- Holds the two halves of a connector handle together at the cable end, beyond their last screws.
- Datum: the handle's end face, 34 mm across; z toward the cable.
- The halves form a split neck, 24 mm across and 10 long. Two opposite barbs, 6 mm wide, straddle the seam. They rise to 24.7 mm across at z = 7.5 and slope down toward the neck's end.
- A rubber cable sleeve, up to 22 mm across, leaves the neck. This part comes over it from the cable side.
- A sideways pull of 150 N on the cable may try to open the seam.
- Fitted by hand without tools. Rain, sun, -25 to +50 °C.

Since a closed ring cannot open at a seam, the part is a plain hoop that snaps on. PA6 is tough enough to stretch over the barbs, and injection moulding forms the catch with no extra step.

The bore is 24.05 mm at the entry and narrows to 23.9, so the ring starts easily and ends tight on the 24 mm neck. Passing the barbs stretches it by at most 0.8 mm in 23.9, or 3.3%. Behind them the bore steps out to 25 mm, and that step catches. A step at z = 7.5, level with the barbs, leaves no play: a collar whose tight bore comes out 0.1 mm too long then meets the end face with its step still on the barbs, and does not snap in. So the step lies at z = 7.3, which gives 0.2 mm of play.

The outside tapers from 30 to 29 mm, within the handle's end face, with a 1 mm rounded edge. The two cut sides of the hoop have about 52 mm2 together, so 150 N gives 3 MPa. The cavity forms the step and the core the bore, so no slide is needed.

The part in CadQuery (millimetres):

```python
"""Tail collar."""

from math import radians, tan
import cadquery as cq

PIN_DRAFT = 0.6
NECK_D = 24
NECK_L = 10
BARB_Z = 7.5
STEP_Z = BARB_Z - 0.2  # play, so that the step clears the barbs and snaps in
COLLAR_D = 30


def flare(length, draft=PIN_DRAFT):
    """Growth in radius over a drafted length."""
    return length * tan(radians(draft))


outer_r = (COLLAR_D - 1) / 2
neck_r = (NECK_D - 0.1) / 2  # tight on the split neck, which it hoops
barb_r = (NECK_D + 1) / 2

result = (
    cq.Workplane("XZ")
    .polyline(
        [
            (neck_r + flare(STEP_Z), 0),
            (outer_r + flare(NECK_L, draft=3), 0),
            (outer_r, NECK_L),
            (barb_r + flare(NECK_L - STEP_Z), NECK_L),
            (barb_r, STEP_Z),
            (neck_r, STEP_Z),
        ]
    )
    .close()
    .revolve(360, (0, 0, 0), (0, 1, 0))
    .faces(">Z")
    .edges(cq.selectors.RadiusNthSelector(-1))
    .fillet(1)
)
```
